The column of a ball launcher ends in an open top with a servo and its leads standing in it. A removable cover has to close it and continue the column's shape.

Datum: the column's top edge; f is the distance forward of the hopper's axis.

1. Column outline at the datum: front flat at f 157, about 131 mm wide; widest, 177 mm, at f 107; back flat at f 65, about 100 mm wide. It narrows slightly upward.
2. A locating lip, 3 mm high, stands 2.8 mm inside that outline; along the sides this grows to about 4.3 mm toward the hopper. It is broken at the two bosses and over the middle 78 mm of the front, where a window in the column is open at the top. The cover's lower edge has to close that window.
3. Two bosses for 2.9 mm screws face the rear, 28 mm to each side and 10 mm up. They end 2.6 mm inside the back's outer face.
4. The servo reaches 57.5 mm up. Up to 106 mm is free for the cover.
5. The hopper's wall, up to 135.3 mm in radius and 65 mm high, ends against the column's sides. Its cut ends should be hidden.

Indoors, visible from all sides; 10,000 a year.

A plain ABS box, open below, closes the column: 65 mm high, so that it ends level with the hopper. Its walls are 2.5 mm thick, but the sides grow to about 4 mm toward the hopper; they cool last there, and a sink mark would show there first. Its ceiling is 62.5 mm up, 5 mm over the servo.

The outline carries on from the column and draws in toward the top. That slope is also the draft that lets the box leave its core. The lip below locates it with 0.3 mm of play. A 0.4 mm chamfer along the lower edge turns the seam into a shadow line, which hides small steps between the two mouldings. Along each side a narrow lip reaches over the hopper's cut end. Upright inner faces on these two lips would scrape along the cavity over the full 65 mm, so they have 0.5° of draft: at the bottom they stand 0.6 mm further in than at the top, and still at least 0.5 mm clear of the hopper. The lips are 3 mm thick at the bottom and 2.2 mm at the top. Taken off the top instead, the draft would leave 1.6 mm there, too little for the 0.9 mm rounding along both edges. This costs a little more plastic at the thick ends of the sides, and at the seam a 0.6 mm step from the column's own lips, beside the hopper's wall.

The screws go in from behind, out of the player's sight, through two 3.2 mm holes with recesses 0.6 mm deep for the heads. These holes lie across the draw and need two small slides. That is the price of a front and top without screws.

The part in FreeCAD (millimetres):

```python
"""Top cap. The column's top edge, the datum, lies at z = 304 (CAP_Z); y runs to the rear from the hopper's axis, so f is -y."""

import math
import FreeCAD as App
import Part
from FreeCAD import Vector

WALL = 2.5
CLEAR_D = 3.2
SINK_D = 6.4
BASE_Z = 8
CAP_Z = 304
TOP_Z = 369
SEAM_ANGLE = 40  # from the front to where the hopper meets the column
SEAM_OUT, SEAM_ASIDE = (139.8, 138.6), (1.8, -1.6)
SEAM_LIP, SEAM_LIP_R = 2.5, 136.4  # covers the hopper's cut ends; the radius is that at TOP_Z
SEAM_LIP_DRAFT = 0.5  # degrees, on the lip's inner face
SEAM_EDGE_R = 1.2
CORNER_X, CORNER_Y = (68, 63.2), (-169.5, -160.5)
FRONT_Y = (-164, -155.5)
BACK_Y = (-62, -65.8)
SIDE_HOLLOW, COLUMN_EDGE_R, CAP_EDGE_R = 2.1, 3, 0.9
CAP_SCREW_X = 28
CAP_SCREW_Z = 314


def lean(pair, z):
    return pair[0] + (pair[1] - pair[0]) * (z - BASE_Z) / (TOP_Z - BASE_Z)


def seam(out, aside):
    """A point out from the hopper's axis along the right seam, and aside from it toward the rear."""
    sin, cos = math.sin(math.radians(SEAM_ANGLE)), math.cos(math.radians(SEAM_ANGLE))
    return Vector(out * sin + aside * cos, aside * sin - out * cos, 0)


def arc_points(centre, start, end):
    """Start, middle and end of the short arc about a centre."""
    way = (start - centre) + (end - centre)
    way.normalize()
    return start, centre + way * (start - centre).Length, end


def both_sides(segments):
    """The right side's segments, the back between them, and the left side's."""
    left = [[Vector(-p.x, p.y, 0) for p in reversed(s)] for s in reversed(segments)]
    return [*segments, (segments[-1][-1], left[0][0]), *left]


def column_plan(z, inset=0, lips=False):
    out, aside, back = lean(SEAM_OUT, z), lean(SEAM_ASIDE, z), lean(BACK_Y, z)
    face = aside - SEAM_LIP
    lip_r = SEAM_LIP_R - (TOP_Z - z) * math.tan(math.radians(SEAM_LIP_DRAFT))  # further in toward the bottom, so that it leaves the cavity
    corner = Vector(lean(CORNER_X, z), lean(CORNER_Y, z), 0)
    edge = seam(out, aside) if lips else seam(out - 0.8, face)

    # hollow side, an arc about a centre outside the column
    chord = edge - corner
    hollow_r = ((chord.Length / 2) ** 2 + SIDE_HOLLOW ** 2) / (2 * SIDE_HOLLOW)
    outward = Vector(chord.y, -chord.x, 0)
    outward.normalize()
    centre = (corner + edge) * 0.5 + outward * (hollow_r - SIDE_HOLLOW)
    side_r = hollow_r + inset
    side_start = centre + (corner - centre) * (side_r / hollow_r)

    # rounded edge between the side and the seam
    round_aside = (aside if lips else face) - inset - SEAM_EDGE_R
    reach = math.sqrt((side_r + SEAM_EDGE_R) ** 2 - (round_aside - centre.dot(seam(0, 1))) ** 2)
    round_centre = seam(centre.dot(seam(1, 0)) - reach, round_aside)
    side_end = centre + (round_centre - centre) * (side_r / (side_r + SEAM_EDGE_R))
    seam_start = round_centre + seam(0, SEAM_EDGE_R)

    face_in, back_in = face - inset, back - inset
    rear = seam((face_in * math.sin(math.radians(SEAM_ANGLE)) - back_in) / math.cos(math.radians(SEAM_ANGLE)), face_in)
    points = [seam_start, seam(lip_r, aside), seam(lip_r, face), rear] if lips else [seam_start, rear]

    segments = both_sides([
        arc_points(centre, side_start, side_end),
        arc_points(round_centre, side_end, seam_start),
        *zip(points, points[1:]),
    ])
    segments.append((segments[-1][-1], side_start))
    plan = Part.Wire([(Part.Arc if len(s) == 3 else Part.LineSegment)(*s).toShape() for s in segments])
    plan.translate(Vector(0, 0, z))
    return plan


def column_body(z0, z1, inset=0, lips=False):
    """The column between two heights above its ledge, where its front is flat."""
    body = Part.makeLoft([column_plan(z, inset, lips) for z in (z0, z1)], True, True)
    low, high = z0 - 10, z1 + 10
    step = Part.Face(Part.makePolygon([
        Vector(-100, -200, low),
        Vector(-100, lean(FRONT_Y, low) + inset, low),
        Vector(-100, lean(FRONT_Y, high) + inset, high),
        Vector(-100, -200, high),
        Vector(-100, -200, low),
    ]))
    body = body.cut(step.extrude(Vector(200, 0, 0)))
    if lips:
        front_sides = [
            e for e in body.Edges
            if abs(e.CenterOfMass.x) > 50 and abs(e.CenterOfMass.y - lean(FRONT_Y, e.CenterOfMass.z)) < 0.01
        ]
        body = body.makeFillet(COLUMN_EDGE_R, front_sides)
    return body


cap = column_body(CAP_Z, TOP_Z, lips=True)
cap = cap.makeChamfer(0.4, [e for e in cap.Edges if e.CenterOfMass.z < CAP_Z + 0.01])  # shadow line of the seam
cap = cap.makeFillet(CAP_EDGE_R, [e for e in cap.Edges if e.CenterOfMass.z > TOP_Z - 0.01])
cap = cap.cut(column_body(CAP_Z - 1, TOP_Z - WALL, WALL))
screw_y = lean(BACK_Y, CAP_SCREW_Z)
for x in (-CAP_SCREW_X, CAP_SCREW_X):
    cap = cap.cut(Part.makeCylinder(CLEAR_D / 2, WALL + 2, Vector(x, screw_y - WALL - 1, CAP_SCREW_Z), Vector(0, 1, 0)))
    cap = cap.cut(Part.makeCylinder(SINK_D / 2, 1.6, Vector(x, screw_y - 0.6, CAP_SCREW_Z), Vector(0, 1, 0)))

result = cap
Part.show(result)
```
